Cables and joint screws lie inside a station's floor frame, and a removable cover closes each of two openings above them, 525 x 480 mm with square corners. Its top must be flush with the frame, so that cartons and tools don't catch. Small supports with M6 threads can be set anywhere along all four sides; their threads lie 13 mm inside the opening's edge, and their tops 6 mm below the frame's. A carton of 10 kg may be put down anywhere on the cover, but nobody stands on it. Floors are swept and wiped, and the hall is at 5 to 35 °C. Service staff lift the cover off with one key. Eighty are needed each year.

Flush on supports that lie 6 mm down means a 6 mm sheet. Compact phenolic laminate wipes clean and needs no coating or edging. A router cuts the outline and the holes in one set-up from a standard board.

The panel is 523 x 478 mm, which leaves 1 mm all round for lifting it out, and its corners have a 2 mm radius. Eight 6.6 mm holes take M6 screws, two along each side: 305 mm apart on the long sides and 270 mm on the short ones. They lie 12 mm from the panel's edge, over the supports' threads. On plain holes the screws' low button heads would stand 3.3 mm above the panel, where cartons and tools catch. So each hole has a counterbore from above, 12 mm wide and 3.5 mm deep, which sinks the head 0.2 mm below the top and leaves 2.5 mm of laminate under it. With the screws out, no finger gets into the 1 mm gap, so the panel is lifted by a 25 mm finger hole at the middle of one short side, centred 40 mm from the panel's edge. Some dust gets through it, as through the gap.

For the carton, I count only a 200 mm wide strip across the 478 mm, less the 25 mm finger hole at its middle: 100 N x 478 / 4 = 12 N m, over 1050 mm³, is 11 MPa, and about twice that at the hole's rim. That is low for this laminate. Under a person's weight it would sag visibly, so it stays a cover and not a step.

The part in FreeCAD (millimetres):

```python
"""Deck panel."""

import FreeCAD as App
import Part
from FreeCAD import Vector

SIDES = (-1, 1)  # near, far
GRID = 40
CLEAR_M6 = 6.6
FRAME = 2 * GRID
SPINE_W = 640
MEMBER_L = SPINE_W - 2 * FRAME
PEDESTAL_X, PEDESTAL_W = -625, 200
PANEL_SPAN = -PEDESTAL_X - PEDESTAL_W / 2
PANEL_T, PANEL_GAP, PANEL_R = 6, 1, 2
PANEL_PITCH_X, PANEL_PITCH_Y, PANEL_INSET = 305, 270, 13
PANEL_BORE_D, PANEL_BORE_DEEP = 12, 3.5  # sinks the screws' button heads, 10.5 wide and 3.3 high
FINGER_D, FINGER_INSET = 25, 40  # to lift the panel out; inset from its edge
PANEL_SIZE = (PANEL_SPAN - 2 * PANEL_GAP, MEMBER_L - 2 * PANEL_GAP)
PANEL_SIDE_HOLES = [(a * PANEL_PITCH_X / 2, b * (MEMBER_L / 2 - PANEL_INSET)) for a in SIDES for b in SIDES]
PANEL_END_HOLES = [(a * (PANEL_SPAN / 2 - PANEL_INSET), b * PANEL_PITCH_Y / 2) for a in SIDES for b in SIDES]

panel = Part.makeBox(*PANEL_SIZE, PANEL_T, Vector(-PANEL_SIZE[0] / 2, -PANEL_SIZE[1] / 2, 0))
panel = panel.makeFillet(PANEL_R, [e for e in panel.Edges if e.BoundBox.ZLength > PANEL_T / 2])

cuts = [Part.makeCylinder(FINGER_D / 2, PANEL_T + 2, Vector(PANEL_SIZE[0] / 2 - FINGER_INSET, 0, -1))]
for x, y in PANEL_SIDE_HOLES + PANEL_END_HOLES:
    cuts.append(Part.makeCylinder(CLEAR_M6 / 2, PANEL_T + 2, Vector(x, y, -1)))
    cuts.append(Part.makeCylinder(PANEL_BORE_D / 2, PANEL_BORE_DEEP + 1, Vector(x, y, PANEL_T - PANEL_BORE_DEEP)))
for c in cuts:
    panel = panel.cut(c)

result = panel.removeSplitter()
Part.show(result)
```
